This part stands inside a pump's drag drum, carries motor, sensors and radial magnet, and pumps with its outside. Heights are from the water-cooled base's deck, which has a 59.96 mm spigot, 2.5 mm high. The drum (91 mm bore, 7 to 70 mm, 48,000 rpm clockwise from above) drags gas upward at up to 10 mbar; cold gap 0.3 mm. The gas returns to a well in the deck, 24 mm wide, 31.5 to 50 mm from the axis. Wires go down a duct 65° clockwise of it, 22 mm wide, 24 to 38 mm out.

Inside, round a 22 mm shaft: radial magnet (59.95 mm, 7.5 to 17.5; coils to 21.8), sensor ring (36 mm, 24.5 to 31.5), board (56.6 mm) on that, motor (59.95 mm, 40.5 to 60.5). Screen the eddy-current sensors from the magnet. A drag stator's 105 mm bore centres on this part. Forces: about 10 N. 600 yearly.

One turned piece of 6061-T6 does the carrying, cooling and pumping. Aluminium leads the motor's heat to the base at about 0.05 / (167 x 0.0025) = 0.12 K per watt. It also screens the sensors, through a 1.5 mm floor between them and the magnet.

The outside is 90.4 mm, for the 0.3 mm gap. Eight left-handed grooves, chased on the lathe, carry gas up with the clockwise drum. They are 1.8 mm deep, then 1.2 mm from about 30 mm up, as the gas gets denser. Below 10 mm a neck of 85 mm opens them to gas coming round the drum's edge. Two 10 mm holes take it down to the well.

The radial magnet goes in from below; sensors, board and motor drop in from above, onto seats that widen upward. The bore fits the base's spigot and the 104.96 mm foot centres the stator, so both refer to one axis. Three sunk M4 screws hold it, and a milled duct takes the wires.

The model, in FreeCAD:

```python
"""Motor column. Its grooves carry the gas up inside the drum, and two holes lead it down to the well. A cup in its bore screens the position coils."""

import FreeCAD as App
import Part
from FreeCAD import Vector
from math import cos, radians, sin

M4 = (4, 0.7)
CLEAR = {M4: 4.5}
PILOT = 0.02
BOND = 0.025
EDGE = 0.5
CORNER = 5.5
FOOT_H = 14
BASE_H = 54
COVER_H = 5
SPIGOT_H = 4
BASE_Z = FOOT_H + COVER_H
MIDDLE_Z = BASE_Z + BASE_H
DECK_Z = MIDDLE_Z + SPIGOT_H
SOCKET_A = -65
PLENUM_R = 52.5
STARTS, LEAD, GROOVE_W = 8, 80, 6
INNER_GROOVES = ((1.8, 3.5, 30), (1.2, 30, 68))
DRUM_BORE = 45.5
INNER_GAP = 0.3
EXHAUST_D = 10
JOURNAL_R = 11
COLUMN_H, COLUMN_GRIP, COLUMN_FOOT, COLUMN_NECK, CORE_R = 67, 32, 3, (42.5, 10), 30
RADIAL_Z = 84.5
RADIAL_H = 10
MOTOR_Z = 117.5
SENSOR_Z = 108.5
BOARD_R = 28.5
SENSOR_RING = (11.5, 18, 7)
SHIELD_T = 1.5
DUCT_W, DUCT_R = 22, (24, 38)  # the wires' way down to the receptacle
ORIGIN, UP = Vector(0, 0, 0), Vector(0, 0, 1)


def around(r, angles):
    return [Vector(r * sin(radians(a)), -r * cos(radians(a)), 0) for a in angles]


COLUMN_SCREWS = around(35.5, [SOCKET_A + 30 + 120 * i for i in range(3)])
EXHAUSTS = around(36.5, (-9, 9))


def turned(*points):
    """Revolves a section of (r, z) points about z; a third number chamfers that corner."""
    corners = [Vector(p[0], 0, p[1]) for p in points]
    outline = []
    for i, p in enumerate(points):
        corner = corners[i]
        if len(p) == 3:
            for neighbour in (corners[i - 1], corners[(i + 1) % len(corners)]):
                outline.append(corner + (neighbour - corner).normalize() * p[2])
        else:
            outline.append(corner)
    section = Part.Face(Part.makePolygon(outline + outline[:1]))
    return section.revolve(ORIGIN, UP, 360)


def window(angle, width, inner, outer):
    """A milled opening that lies across a radius."""
    block = Part.makeBox(width, outer - inner, COLUMN_H, Vector(-width / 2, -outer, 0))
    upright = [e for e in block.Edges if e.BoundBox.ZLength > COLUMN_H / 2]
    return block.makeFillet(CORNER, upright).rotated(ORIGIN, UP, angle)


DUCT = (SOCKET_A, DUCT_W, *DUCT_R)


def drag_groove(land, side, deep, *ends):
    """Right-handed outside the drum (side 1), left-handed inside it (-1)."""
    low, high = sorted(ends)
    helix = Part.makeHelix(LEAD, high - low, land, 0, side < 0)
    section = Part.makePolygon([
        Vector(land - deep, 0, 0),
        Vector(land + deep, 0, 0),
        Vector(land + deep, 0, GROOVE_W),
        Vector(land - deep, 0, GROOVE_W),
        Vector(land - deep, 0, 0),
    ])
    groove = Part.Wire(helix.Edges).makePipeShell([section], True, True)
    return groove.rotated(ORIGIN, UP, side * 360 * low / LEAD).translated(Vector(0, 0, low))


def column_body():
    ledge, board, motor = RADIAL_Z + RADIAL_H - DECK_Z, SENSOR_Z - DECK_Z, MOTOR_Z - DECK_Z
    foot, land, cup, floor = PLENUM_R - PILOT, DRUM_BORE - INNER_GAP, SENSOR_RING[1] + BOND, board - SENSOR_RING[2]
    body = turned(
        (CORE_R, 0, EDGE), (foot, 0, 0.3), (foot, COLUMN_FOOT, EDGE), (COLUMN_NECK[0], COLUMN_FOOT), COLUMN_NECK, (land, COLUMN_NECK[1]),
        (land, COLUMN_H, EDGE), (CORE_R, COLUMN_H, EDGE), (CORE_R, motor), (BOARD_R, motor), (BOARD_R, board), (26, board), (26, board - 1.5),
        (cup, board - 1.5, EDGE), (cup, floor), (JOURNAL_R + 1, floor), (JOURNAL_R + 1, floor - SHIELD_T), (26, floor - SHIELD_T), (26, ledge), (CORE_R, ledge))
    # the seam of the round faces lies in the duct
    return body.rotated(ORIGIN, UP, SOCKET_A - 90)


grooves = [drag_groove(DRUM_BORE - INNER_GAP, -1, *step) for step in INNER_GROOVES]
column = column_body()
column = column.cut([g.rotated(ORIGIN, UP, 360 / STARTS * i) for i in range(STARTS) for g in grooves])
column = column.cut(window(*DUCT))
for at in EXHAUSTS:
    column = column.cut(Part.makeCylinder(EXHAUST_D / 2, COLUMN_H, at))
for at in COLUMN_SCREWS:
    column = column.cut(Part.makeCylinder(CLEAR[M4] / 2, COLUMN_H, at))
    column = column.cut(Part.makeCylinder(M4[0], COLUMN_H - COLUMN_GRIP, at + Vector(0, 0, COLUMN_GRIP)))

result = column
Part.show(result)
```
